This part ends the current path in a water-cooled welding torch, and passes 400 A to the contact tip. Two copper tubes reach it from behind, one in the other. The outer is 10 mm with a 9 mm bore, and its front end is the datum. The inner is 6 mm with a 4 mm bore, ends 1 mm further forward, and brings wire liner and shielding gas. Between them runs coolant, out inside an 8 mm baffle tube and back outside it. The baffle ends 6 mm behind the datum, and the coolant must turn back here and not leak. An insulating bush with a 10 mm bore is slid on from the front after the tubes are joined. The gas nozzle screws on with M10 × 1 from 1 to 11 mm ahead of the datum. The contact tip, M6 with 7 mm of thread, seats at 25 mm. Gas has to leave behind the tip, inside the nozzle. 150 a year.

Current and heat both call for copper, turned from bar. Because the bush must pass over it, nothing may be wider than the outer tube, so the nozzle's thread is cut straight into the 10 mm body.

An 8.9 mm shank enters the outer tube by 3 mm, and a 6.1 mm socket, 4 mm deep, takes the inner one. Both are soldered, and the rear face between them closes the water space and turns the flow.

Ahead of the thread the nose is 8.5 mm, tapped M6 to a depth of 9 mm. Behind that thread the bore is 5 mm, and four 2 mm cross holes let the gas out, 13 mm ahead of the datum. They leave the smallest copper section: 37 mm² less 14 is 23 mm², or 17 A/mm². It is only 2 mm long, with water-cooled copper behind it.

The model, in OpenSCAD:

```openscad
// Tip holder. z runs forward, toward the contact tip; the datum, the outer tube's front end, lies at z = 41.

$fn = 96;
eps = 0.01;

SOLDER_GAP = 0.1;
NECK_BUSH = [10, 14, 15];
CORE_TUBE = [6, 1, 210.5, 42];
CONDUCTOR_TUBE = [NECK_BUSH[0], 0.5, 235, 41];
GAS_BORE = CORE_TUBE[0] - 2 * CORE_TUBE[1];
TIP_HOLDER_END = 66;
NOZZLE_START = 42;
NOZZLE_THREAD = [10, 1, 10];

SHANK_START = CONDUCTOR_TUBE[3] - 3;
SHANK_D = CONDUCTOR_TUBE[0] - 2 * CONDUCTOR_TUBE[1] - SOLDER_GAP;
NOSE_D = 8.5;
TIP_THREAD = [6, 9];
TIP_BORE = 5;
NOZZLE_SEAT_END = NOZZLE_START + NOZZLE_THREAD[2];
CORE_SOCKET = [CORE_TUBE[0] + SOLDER_GAP, CORE_TUBE[3] - SHANK_START];

// (radius, z) corners
TIP_HOLDER = [
    [GAS_BORE / 2, SHANK_START],
    [SHANK_D / 2, SHANK_START],
    [SHANK_D / 2, CONDUCTOR_TUBE[3]],
    [NOZZLE_THREAD[0] / 2, CONDUCTOR_TUBE[3]],
    [NOZZLE_THREAD[0] / 2, NOZZLE_SEAT_END - 0.8],
    [NOSE_D / 2, NOZZLE_SEAT_END],
    [NOSE_D / 2, TIP_HOLDER_END],
    [TIP_BORE / 2, TIP_HOLDER_END],
    [TIP_BORE / 2, NOZZLE_START + 6],
    [GAS_BORE / 2, NOZZLE_START + 6]
];

// Flat-bottomed hole that goes depth below the origin.
module hole(d, depth) {
    translate([0, 0, -depth])
        cylinder(d = d, h = depth + eps);
}

difference() {
    rotate_extrude()
        polygon(TIP_HOLDER);

    // core tube socket
    translate([0, 0, SHANK_START])
        rotate([180, 0, 0])
            hole(CORE_SOCKET[0], CORE_SOCKET[1]);

    // contact tip thread
    translate([0, 0, TIP_HOLDER_END])
        hole(TIP_THREAD[0], TIP_THREAD[1]);

    // gas ports
    for (k = [0:3])
        rotate([0, 0, 90 * k])
            translate([NOSE_D / 2, 0, NOZZLE_SEAT_END + 2])
                rotate([90, 0, 90])
                    hole(2, 3);
}
```
